Customers bolt their own wafer blade to this part, at the wrist of a robot arm, and change it from time to time.

It sits on a turning aluminium pulley, 37.7 mm across with a 21.5 mm bore, whose top is the datum. A fixed nut 17.5 mm across stands 0.5 mm above that face inside the bore. The arm's cover surrounds the part with a 38.2 mm hole up to 3.5 mm, and the blade must clear the cover. The blade has four M2.5 screws on a 30 mm circle and two 2 mm pins 20 mm apart. A 2 mm vacuum tube comes up the axis.

When the belts are set, a 3 mm pin goes down through this part, 15 mm off the axis. The 0.5 kg load hangs 175 mm out. The pulley must stay put when a blade comes off. 200 a year.

Blade and pulley need separate fastenings, or the wrist would come apart with each blade change. Four countersunk M2 screws and a 2.5 mm dowel hold the disc to the pulley. The blade has its own four M2.5 threads between them, on the same 30 mm circle. They run through the full 5 mm, two diameters deep, and 303 stainless stands repeated use better than aluminium. The load puts 0.86 N m on them, about 20 N a screw.

At 37 mm across the disc leaves 0.6 mm to the cover, and at 5 mm thick its top stands 1.5 mm above it. A 1 mm spigot centres it in the pulley, and a recess of 18.5 mm clears the fixed nut by 0.5 mm.

It is turned spigot side first, faced, then drilled, reamed, slotted and tapped. The blade's pin hole and pin slot are blind; the timing hole and the 2.5 mm tube hole go through. The hole is 2.02 mm and the slot as wide. At 2.00 mm they would leave no play: m6 pins, 2.002 to 2.008 mm thick, would jam, and the blade would have to be prised off. At 2.02 mm the play is 0.012 to 0.018 mm. With two round holes the spacing of the pins would have to match within 0.012 mm, too much to ask of a customer's blade; the slot, 0.2 mm longer than wide, allows 0.1 mm each way. The play lets a newly fitted blade stand up to 0.018 / 20 x 175 = 0.16 mm to either side at the load.

The model, in FreeCAD:

```python
"""Wrist disc. Dowelled and screwed to the pulley, so that a blade comes off without it. With the arm folded, a pin from above through disc, pulley and link times the belts."""

import math
import FreeCAD as App
import Part
from FreeCAD import Vector


def polar(r, angle):
    return r * math.cos(math.radians(angle)), r * math.sin(math.radians(angle))


def ring(r, count, start=0):
    return [polar(r, start + 360 * k / count) for k in range(count)]


def paired(*points):
    """Each point and its mirror image in x."""
    return [(side * x, y) for x, y in points for side in (1, -1)]


CLEARANCE = {2: 2.2, 2.5: 2.7, 3: 3.4, 4: 4.5, 6: 6.6}
SUNK_HEAD = 2.24  # ISO 10642, times the thread
PILOT_PLAY = 0.04
DOWEL_FIT = 0.02  # the holes for the dowel, the timing pin and the blade's pins are made this much over size
OUTER_Z = 403.5
DISC_D = 37
DISC_TOP = 427
BLADE_SCREWS = ring(15, 4, 45)
TIMING_R = 15
TIMING_PIN_D = 3
WRIST_BEARING_Z = 7
WRIST_PULLEY_H = 11.5
BLADE_DOWELS, DISC_SCREWS, DISC_DOWEL = paired((10, 0)), ring(15, 4, 22.5), (0, -15)


def on(z, points, tool):
    """A copy of the tool at each point, at height z."""
    return [tool.translated(Vector(x, y, z)) for x, y in points]


def outline(profile):
    """Corners in the XZ plane of a profile given as (diameter, z) or (diameter, z, chamfer)."""
    corners, out = [Vector(p[0] / 2, 0, p[1]) for p in profile], []
    for k, (p, here) in enumerate(zip(profile, corners)):
        neighbours = corners[k - 1], corners[(k + 1) % len(corners)]
        out += [here + (n - here).normalize() * p[2] for n in neighbours] if len(p) > 2 else [here]
    return out


def turned(profile):
    points = outline(profile)
    face = Part.Face(Part.makePolygon(points + points[:1]))
    return face.revolve(Vector(0, 0, 0), Vector(0, 0, 1), 360)


def drilled(d, depth):
    return Part.makeCylinder(d / 2, depth, Vector(0, 0, -depth))


def blind(d, depth, point=140):
    """A drilled hole that ends in the drill's point."""
    tip = d / 2 / math.tan(math.radians(point / 2))
    return turned([(0, 0), (d, 0), (d, -depth), (0, -depth - tip)])


def countersunk(m, depth):
    d, wide = CLEARANCE[m], SUNK_HEAD * m
    return turned([(0, 0), (wide, 0), (d, -(wide - d) / 2), (d, -depth), (0, -depth)])


def slot(length, d, depth):
    """A slot along x, with its arcs' centres length apart."""
    x, r = length / 2, d / 2
    edges = [
        Part.LineSegment(Vector(-x, -r, 0), Vector(x, -r, 0)).toShape(),
        Part.Arc(Vector(x, -r, 0), Vector(x + r, 0, 0), Vector(x, r, 0)).toShape(),
        Part.LineSegment(Vector(x, r, 0), Vector(-x, r, 0)).toShape(),
        Part.Arc(Vector(-x, r, 0), Vector(-x - r, 0, 0), Vector(-x, -r, 0)).toShape(),
    ]
    return Part.Face(Part.Wire(edges)).extrude(Vector(0, 0, -depth))


DISC_Z = OUTER_Z + WRIST_BEARING_Z + WRIST_PULLEY_H
DISC_T = DISC_TOP - DISC_Z
DISC_PROFILE = [(18.5, -1), (21.5 - PILOT_PLAY, -1, 0.3), (21.5 - PILOT_PLAY, 0), (DISC_D, 0, 0.2), (DISC_D, DISC_T, 0.3), (2.5, DISC_T), (2.5, 1), (18.5, 1)]

holes = on(DISC_T, BLADE_SCREWS, drilled(2.5, DISC_T))
holes += on(DISC_T, DISC_SCREWS, countersunk(2, DISC_T))
holes += on(DISC_T, [DISC_DOWEL], drilled(2.5 + DOWEL_FIT, DISC_T))
holes += on(DISC_T, [(0, TIMING_R)], drilled(TIMING_PIN_D + DOWEL_FIT, DISC_T))
holes += on(DISC_T, BLADE_DOWELS[:1], blind(2 + DOWEL_FIT, 3))  # this hole and the slot locate the blade
# 0.2 longer than wide, to allow for the spacing of the blade's pins
holes += on(DISC_T, BLADE_DOWELS[1:], slot(0.2, 2 + DOWEL_FIT, 3))

result = turned(DISC_PROFILE).cut(holes)
Part.show(result)
```
